We need a member that takes the pull of a water hose into the frame of a panel-washing robot. Two slotted rails, 20 mm high, run left to right with their inner faces 236 mm apart. Your part bridges them, level with their tops, under a 1.5 mm deck.

Take the middle of the gap as datum. A rotary union stands above, its axis 63 mm behind the datum. It has four M4 blind threads in a square on a 28 mm circle, and its underside is 11.5 mm above the rails' tops. The hose pulls 122.5 mm above the rails' tops: 50 N in work, 180 N in a snag.

Corner brackets with M5 screws join your part to the rails. A hinge angle bolts to its right face, 20 mm from the union's axis, with M5 screws 7 mm behind and 37 mm ahead of the datum. It gets wet. We build 200 a year.

The brackets and the hinge angle want M5 fixings along the sides, so I saw the beam from 20 x 40 mm slotted profile in 6063-T6. Its slots take nuts at any position, and no side holes need drilling. At 235 mm long it drops between the rails with 1 mm to spare.

The only machining is four holes for the union, 4.5 mm through, 9.9 mm either side of its axis both ways. They fall in line with the profile's slots. A screw head on the slot's thin lips would bend them, so each hole has an 8 mm counterbore, 6.3 mm deep from below. That takes the head past the lips to the profile's core.

In a snag, 180 N acts 111 mm above the union's foot. Over screw rows 19.8 mm apart that is about 1,000 N, or 500 N on each of two M4 screws.

The part in build123d (millimetres):

```python
"""Cross beam. Takes the hose's pull from the swivel into the rails. Origin in the middle of the gap, at half the beam's height; x points right, y down and z ahead."""

from functools import cache
from math import radians, sin, sqrt, tan
from build123d import *

CLEAR = {3: 3.4, 4: 4.5, 5: 5.5, 6: 6.6, 8: 9}  # ISO 273 medium
SWIVEL_AT = (-21, -63)
UNION_PCD = 28
UNION_SEAT_D, UNION_SEAT_DEPTH = 8, 6.3  # the screws' heads pass the slots' lips and bear on the cross beam's cores
RAIL_W = 40
RAIL_H = 20
RAIL_Y = 138
RAIL_CORE = 4.2
SLOT_MOUTH, SLOT_LIP, SLOT_W, SLOT_DEPTH = 6.2, 1.8, 11, 6.1
RAIL_GAP = 2 * RAIL_Y - RAIL_W
BEAM_PLAY = 1


def outline(points):
    """A closed outline through (x, y) or (x, y, corner radius)."""
    corners = []
    for k, point in enumerate(points):
        here = Vector(point[:2])
        back, on = ((Vector(points[i % len(points)][:2]) - here).normalized() for i in (k - 1, k + 1))
        radius, half = point[2] if len(point) > 2 else 0, radians(back.get_angle(on)) / 2
        corners.append((here + back * radius / tan(half), here + (back + on).normalized() * radius * (1 / sin(half) - 1), here + on * radius / tan(half)) if radius else (here,))
    with BuildSketch() as sketch:
        with BuildLine():
            for corner, following in zip(corners, corners[1:] + corners[:1]):
                if len(corner) == 3:
                    ThreePointArc(*corner)
                if (following[0] - corner[-1]).length > 1e-6:
                    Line(corner[-1], following[0])
        make_face()
    face = sketch.sketch.face()
    return face if face.normal_at().Z > 0 else -face


def square_pattern(pcd):
    return [(a * pcd / sqrt(8), b * pcd / sqrt(8)) for a in (-1, 1) for b in (-1, 1)]


def at(x, y, z, way=(0, 0, 1), across=None):
    """A place whose z points along the way."""
    return Plane((x, y, z), x_dir=across or ((0, 0, 1) if abs(way[2]) < 0.5 else (1, 0, 0)), z_dir=way).location


@cache
def rail_section():
    half = RAIL_H / 2
    slot = [(SLOT_MOUTH / 2, 0), (SLOT_MOUTH / 2, SLOT_LIP), (SLOT_W / 2, SLOT_LIP), (SLOT_W / 2, 3.5, 0.5), (2.9, SLOT_DEPTH, 0.5)]
    void = [(2.8, 8.2, 0.5), (2.8, 6.2, 0.5), (6.1, 2.9, 0.5)]
    void += [(x, -y, r) for x, y, r in void[::-1]]
    with BuildSketch() as section:
        RectangleRounded(RAIL_W, RAIL_H, 1.5)
        with Locations(*[Pos(x * half, y * half) * Rot(0, 0, 90 + 90 * y) for x in (-1, 1) for y in (-1, 1)], *[Pos(x * RAIL_W / 2, 0) * Rot(0, 0, 90 * x) for x in (-1, 1)]):
            add(outline(slot + [(-x, *rest) for x, *rest in slot[::-1]]), mode=Mode.SUBTRACT)
        add(outline(void + [(-x, -y, r) for x, y, r in void]), mode=Mode.SUBTRACT)
        with Locations((-half, 0), (half, 0)):
            Circle(RAIL_CORE / 2, mode=Mode.SUBTRACT)
    return section.sketch


BEAM_HALF = (RAIL_GAP - BEAM_PLAY) / 2
BEAM_HOLES = [(x, SWIVEL_AT[1] + z) for x, z in square_pattern(UNION_PCD)]

with BuildPart() as beam:
    extrude(rail_section(), BEAM_HALF, both=True)
    with Locations(*[at(x, RAIL_H / 2, z, (0, 1, 0)) for x, z in BEAM_HOLES]):
        CounterBoreHole(CLEAR[4] / 2, UNION_SEAT_D / 2, UNION_SEAT_DEPTH)

result = beam.part
```
